Half of a track's drive-side rail, and two lengths of gear rack beside it, need one true seat on a rough welded beam. Sizes run from the rail's centre line, the beam's top and the joint with the neighbouring seat. The beam is 100 mm wide, with M6 threads on the centre line at 80, 160, 320 ... 2,080 mm, under 2 mm of resin. The rail is 28 mm wide, its underside 13 mm up, with M8 screws every 80 mm from 40 mm. The racks are 24 mm square and 1,000 long; their backs stand 52 mm to the left, their undersides 18 mm up, with M6 screws 26 mm up every 125 mm from 62.5 mm. A guide block reaches 30 mm either side of the rail's centre. The pinion pushes 1,250 N along the rack, 480 N down and, as the teeth are helical, 440 N to one side or the other. Length to the beam's end 2,110 mm; 40 a year.

Rack and rail must stay parallel, or the backlash changes along the travel. So one S235 bar, 90 wide and 32 high, carries both, and one milling set-up cuts the ledge, the rail's shoulder and its seat.

The rail seat is 11 mm thick, enough for more than eight turns of M8. A 4 mm shoulder lines up the rail. The ledge lies 5 mm above the seat and supports 18 of the rack's 24 mm. Between rack and guide block 22 mm are free; the upstand takes 19 and leaves the block 3 mm. Sixteen M6 threads in it hold the racks, and their friction carries the thrust. The 440 N to the side press the rack against the upstand or, 22 mm above the ledge, tip it away with 9.7 N m; a single screw tightened to 9 kN, 8 mm above the ledge, holds 72 N m.

Fourteen M6 screws fix the pad to the beam, their heads sunk 6.5 mm so that the rail passes over them. Five pairs of M4 threads, 29 mm apart across the pad, take jacking screws that level it before the resin is poured.

CAD program (FreeCAD, mm):

```python
"""Far rack pad.

In the finished solid x runs from the rail's centre line, y from the joint with the neighbouring seat, z from the pad's underside, 2 mm above the beam's top.
The track's own sizes, such as RACK_SEAT_X, PAD_SPLIT and RACK_Z, count from the track's middle, the beam's near end and the floor.
"""

import FreeCAD as App
import Part
from FreeCAD import Vector

DOWN = Vector(0, 0, -1)
RIGHT = Vector(1, 0, 0)
LENGTH = 4260
TUBE = 100
BEAM_Z = 270
RAIL_X = 125
DECK = BEAM_Z + TUBE / 2
RAIL_Y = 10
RAIL_L = 4240
RAIL_W = 28
RAIL_PITCH = 80
RAIL_END = 20
RAIL_SCREW_YS = list(range(RAIL_Y + RAIL_END, RAIL_Y + RAIL_L, RAIL_PITCH))
PAD_STOCK = 15
PAD_T = 11
PAD_SPLIT, BED_T, PAD_SINK = 2150, 2, 6.5
FAR_PAD = (PAD_SPLIT, LENGTH)
PAD_SCREW_YS = sorted([y for y in range(PAD_SPLIT % (2 * RAIL_PITCH), LENGTH, 2 * RAIL_PITCH) if y != PAD_SPLIT]
                      + [PAD_SPLIT - RAIL_PITCH, PAD_SPLIT + RAIL_PITCH])  # under the rails
JACK_D, JACK_XS, JACK_PITCH, JACK_FIRST = 4, (-19, 10), 480, 140  # threads for jacking screws, on both sides of the pads' own screws
JACK_YS = sorted(PAD_SPLIT + side * y for side in (-1, 1) for y in range(JACK_FIRST, LENGTH - PAD_SPLIT, JACK_PITCH))
PAD_Z = DECK + BED_T
RACK_L = 1000
RACK_COUNT = 4
RACK_Z = 338
RACK_HOLE_Z = 8
RACK_HOLE_PITCH = 125
RACK_Y = PAD_SPLIT - RACK_COUNT * RACK_L // 2
RACK_SEAT_X, UPSTAND_W, RACK_PAD_X, RACK_PAD_W, RACK_PAD_H = -177, 19, -195, 90, 32
RACK_SCREW_YS = [(k + 0.5) * RACK_HOLE_PITCH for k in range(RACK_L // RACK_HOLE_PITCH)]


def drills(points, into, d, depth):
    return [Part.makeCylinder(d / 2, depth, Vector(*point), into) for point in points]


def pad_holes(start, end):
    """The rail's threads, and the holes of the screws that hold the pad on its beam."""
    threads = [(0, y - start, PAD_T) for y in RAIL_SCREW_YS if start < y < end]
    screws = [(0, y - start, PAD_T) for y in PAD_SCREW_YS if start < y < end]
    return drills(threads, DOWN, 8, PAD_T) + drills(screws, DOWN, 7, PAD_T) + drills(screws, DOWN, 12, PAD_SINK)


def jack_holes(start, end):
    """One row through the rail's shoulder, and one through its seat."""
    holes = []
    for x, top in zip(JACK_XS, (PAD_STOCK, PAD_T)):
        holes += drills([(x, y - start, top) for y in JACK_YS if start < y < end], DOWN, JACK_D, top)
    return holes


def upstand_holes(start, end):
    racks = [y - start for y in range(RACK_Y, RACK_Y + RACK_COUNT * RACK_L, RACK_L) if start <= y < end]
    points = [(RACK_SEAT_X + RAIL_X, rack + y, RACK_Z + RACK_HOLE_Z - PAD_Z) for rack in racks for y in RACK_SCREW_YS]
    return drills(points, RIGHT, 6, UPSTAND_W)


RACK_PAD_XS = (RACK_PAD_X + RAIL_X, RACK_PAD_X + RAIL_X + RACK_PAD_W)
RACK_PAD_STEPS = [(RACK_PAD_XS[0], RACK_SEAT_X + RAIL_X, RACK_Z - PAD_Z), (RACK_PAD_XS[1], RACK_SEAT_X + RAIL_X + UPSTAND_W, PAD_STOCK),
                  (RACK_PAD_XS[1], -RAIL_W / 2, PAD_T)]


def rack_pad(start, end):
    length = end - start
    pad = Part.makeBox(RACK_PAD_W, length, RACK_PAD_H, Vector(RACK_PAD_XS[0], 0, 0))
    for edge, wall, level in RACK_PAD_STEPS:
        pad = pad.cut(Part.makeBox(abs(wall - edge), length, RACK_PAD_H - level, Vector(min(edge, wall), 0, level)))
    pad = pad.removeSplitter()
    return pad.cut(pad_holes(start, end) + jack_holes(start, end) + upstand_holes(start, end))


result = rack_pad(*FAR_PAD)
Part.show(result)
```
